Design the endless belt for a utility vehicle's track unit; we need 3,000 a year. Wheel centres, in mm ahead of and below the sprocket's centre: front idler 515, 166; fixed road wheel 237, 311; rocking road wheels 92, 323 and −82, 304 inboard, 77, 321 and −67, 306 outboard; rear idler −280, 191. Idler radius is 120.5, road wheel radius 66.

The sprocket has 20 teeth, 23 wide along the belt, 28 deep, with tips at radius 208. They reach 34 either side of the middle. Between them its rim fills 16 either side at radius 200 and 22 at radius 180. Road wheels start 47 from the middle; idlers end at 125.

Peak torque is 500 N·m and the load 3,000 N, at no more than 15 kPa when sunk 100 mm. Expect snow, mud and −40 °C.

The sprocket pulls with 500 / 0.2115 = 2,360 N, which rubber alone would stretch under. I mould natural rubber round a polyester cord band, 270 wide and 4 mm under the inner face, so it follows the wheels closely.

Two rows of 39 lugs take the drive. The cord line is 2,579 mm long, so the pitch is 66.1 mm, close to the sprocket's 66.4. Each lug is 28 high to use the whole tooth, and tapers from 30.8 to 14 long so that it enters freely. Its inner side leans from 19.4 to 25 mm off the middle, clear of the rim, and its outer side starts at 46.1, just inside the road wheels. If one pair took all the pull, shear at the roots would be 2,360 / (2 × 30.8 × 26.7) = 1.4 MPa.

An 8 mm glass-fibre rod lies behind each pair and keeps the belt flat across. The belt is 286 wide, 18 mm past the idlers on each side, and 25 thick.

A smooth outer face would slip in snow and mud: to pull 2,360 N under a load of 3,000 N takes a friction of 0.79, and smooth rubber finds about 0.2 on packed snow. So a tread bar 25 mm high runs across the full width outside each rod, and the snow or mud between the bars must shear before the track slips. In loose snow or soft mud that still happens below peak torque. The bars taper from 20.3 to 12 mm long, so that they leave the mould and shed snow. Sunk 100 mm from their tips, the belt bears on about 790 × 286 mm, at 13.3 kPa.

The bars reach 257.5 mm from the sprocket's centre and 170 from the idlers', and lift the vehicle by 25 mm. Its designer must leave room for them.

CAD program (CadQuery, mm):

```python
"""Track. The origin is the sprocket's centre, in the belt's middle; x runs to the rear, y up and z outboard."""

import cadquery as cq
from math import acos, atan2, cos, degrees, radians, sin

BELT_W = 286
BELT_T = 25
FRONT_BOW, REAR_BOW = 1100, 900  # radii of the bowed runs between the idlers and the rocking road wheels
SINK = 0.5  # the wheels press this far into the rubber
CORD_AT, CORD_T, CARCASS_W = 4, 2, 270  # one band of cords carries the pull, over sprocket and wheels
CROSS_ROD_D, CROSS_ROD_AT = 8, 10  # a glass-fibre rod behind each pair of lugs stiffens the track across
MOULD_PIN_D, MOULD_PIN_AT = 6, 7  # in the mould, band and rods stand on pins, which leave holes in the inboard edge
LUGS, LUG_H = 39, 28  # lugs in each of the two rows, and their height
LUG_L, LUG_IN, LUG_OUT = (32, 14), (19, 25), (46.5, 41)  # length, inner and outer side, at the root, 2 mm inside the belt, and at the top
TREAD_H, TREAD_L = 25, (21, 12)  # a tread bar outside each rod grips snow and mud: height, and length at the root, 2 mm inside the belt, and at the top
ROAD_R = 66
IDLER_R = 120.5
TEETH = 20
TIP_R = 208
SPROCKET_TURN = 11
TUBE_Z = 87
FRONT_SLOPE, FRONT_RISE, REAR_SLOPE, REAR_RISE = 31, 310, 35, 235  # the frame's bottom tube, from each bend to its idler
FRONT_BEND_X = -249
REAR_BEND_X = 88
HUB_Z = 413
PIVOT_X = -5
ROCKER_TILT = 6
INNER_SPAN = 88


def polar(r, angle):
    return cq.Vector(r * cos(radians(angle)), r * sin(radians(angle)))


def belt_run(a, ra, b, rb, bow):
    """Where the belt leaves wheel a and meets wheel b, as angles on each; a bow of 0 is a straight run."""
    span, heading = (b - a).Length, degrees(atan2(b.y - a.y, b.x - a.x))
    if not bow:
        return (heading - degrees(acos((ra - rb) / span)),) * 2
    corner = lambda near, far: degrees(acos((near**2 + span**2 - far**2) / (2 * near * span)))
    return heading + corner(bow - ra, bow - rb) - 180, heading - corner(bow - rb, bow - ra)


FRONT_BEND, REAR_BEND, HUB = cq.Vector(FRONT_BEND_X, TUBE_Z), cq.Vector(REAR_BEND_X, TUBE_Z), cq.Vector(0, HUB_Z)
FRONT_IDLER = FRONT_BEND + polar(FRONT_RISE, 180 - FRONT_SLOPE)
REAR_IDLER = REAR_BEND + polar(REAR_RISE, REAR_SLOPE)
PIVOT = cq.Vector(PIVOT_X, BELT_T - SINK + ROAD_R + polar(INNER_SPAN, ROCKER_TILT).y)
INNER_WHEELS = [PIVOT + polar(s, ROCKER_TILT) for s in (-INNER_SPAN, INNER_SPAN)]
BELT_WHEELS = [(HUB, TIP_R, 0), (FRONT_IDLER, IDLER_R, FRONT_BOW), (INNER_WHEELS[0], ROAD_R, 0), (INNER_WHEELS[1], ROAD_R, REAR_BOW), (REAR_IDLER, IDLER_R, 0)]
BELT_RUNS = [belt_run(a, ra, b, rb, bow) for (a, ra, bow), (b, rb, _) in zip(BELT_WHEELS, BELT_WHEELS[1:] + BELT_WHEELS[:1])]


def belt_line(depth):
    """The line round the track at that depth under its inner face, starting where it meets the sprocket."""
    runs, out = BELT_RUNS, depth - SINK
    start = polar(TIP_R + out, runs[-1][1])
    line = cq.Workplane("XY").moveTo(start.x, start.y)
    for k, (centre, r, bow) in enumerate(BELT_WHEELS):
        meets = runs[k - 1][1]
        wrap = (runs[k][0] - meets) % 360
        line = line.threePointArc(
            centre - HUB + polar(r + out, meets + wrap / 2),
            centre - HUB + polar(r + out, meets + wrap),
        )
        after, r_after, _ = BELT_WHEELS[(k + 1) % len(runs)]
        end = after - HUB + polar(r_after + out, runs[k][1])
        line = line.radiusArc(end, -bow - out) if bow else line.lineTo(end.x, end.y)
    return line.close()


def belt_layer(depth, thick, width):
    inside = belt_line(depth).extrude(width / 2, both=True)
    return belt_line(depth + thick).extrude(width / 2, both=True).cut(inside)


def lug_places():
    """On the inner face, y inward. The lugs are evenly spaced along the cords, which keep their length round the wheels."""
    path = belt_line(CORD_AT).val()
    first = (TIP_R + CORD_AT) * radians(SPROCKET_TURN + 4.5 * 360 / TEETH - BELT_RUNS[-1][1] % 360) / path.Length()
    return [
        cq.Location(cq.Plane(path.positionAt(s), path.tangentAt(s), cq.Vector(0, 0, 1))) * cq.Location(cq.Vector(0, CORD_AT, 0))
        for s in ((first + k / LUGS) % 1 for k in range(LUGS))
    ]


def at_lugs(part):
    """A copy of the part at each lug place."""
    return [part.val().moved(place) for place in lug_places()]


def make_cord_band():
    return belt_layer(CORD_AT - CORD_T / 2, CORD_T, CARCASS_W)


def make_cross_rod():
    return cq.Workplane("XY").center(0, -CROSS_ROD_AT).circle(CROSS_ROD_D / 2).extrude(CARCASS_W / 2, both=True)


def track_outside():
    side = (
        cq.Workplane("YZ")
        .polyline([(-2, LUG_IN[0]), (-2, LUG_OUT[0]), (LUG_H, LUG_OUT[1]), (LUG_H, LUG_IN[1])])
        .close()
        .extrude(LUG_L[0], both=True)
    )
    lug = (
        cq.Workplane("XY")
        .polyline([(-LUG_L[0] / 2, -2), (LUG_L[0] / 2, -2), (LUG_L[1] / 2, LUG_H), (-LUG_L[1] / 2, LUG_H)])
        .close()
        .extrude(LUG_OUT[0])
        .intersect(side)
    )
    lugs = at_lugs(lug) + at_lugs(lug.mirror("XY"))
    bar = (
        cq.Workplane("XY")
        .polyline([(-TREAD_L[0] / 2, 2 - BELT_T), (TREAD_L[0] / 2, 2 - BELT_T), (TREAD_L[1] / 2, -BELT_T - TREAD_H), (-TREAD_L[1] / 2, -BELT_T - TREAD_H)])
        .close()
        .extrude(BELT_W / 2, both=True)
    )
    pin = (
        cq.Workplane("XY", origin=(0, -MOULD_PIN_AT, -CARCASS_W / 2))
        .circle(MOULD_PIN_D / 2)
        .extrude(-(BELT_W - CARCASS_W))
    )
    return (
        belt_layer(0, BELT_T, BELT_W)
        .union(cq.Workplane("XY").newObject(lugs + at_lugs(bar)))
        .cut(cq.Workplane("XY").newObject(at_lugs(pin)))
    )


def carcass():
    return cq.Workplane("XY").newObject([make_cord_band().val(), *at_lugs(make_cross_rod())])


result = track_outside().cut(carcass())
```
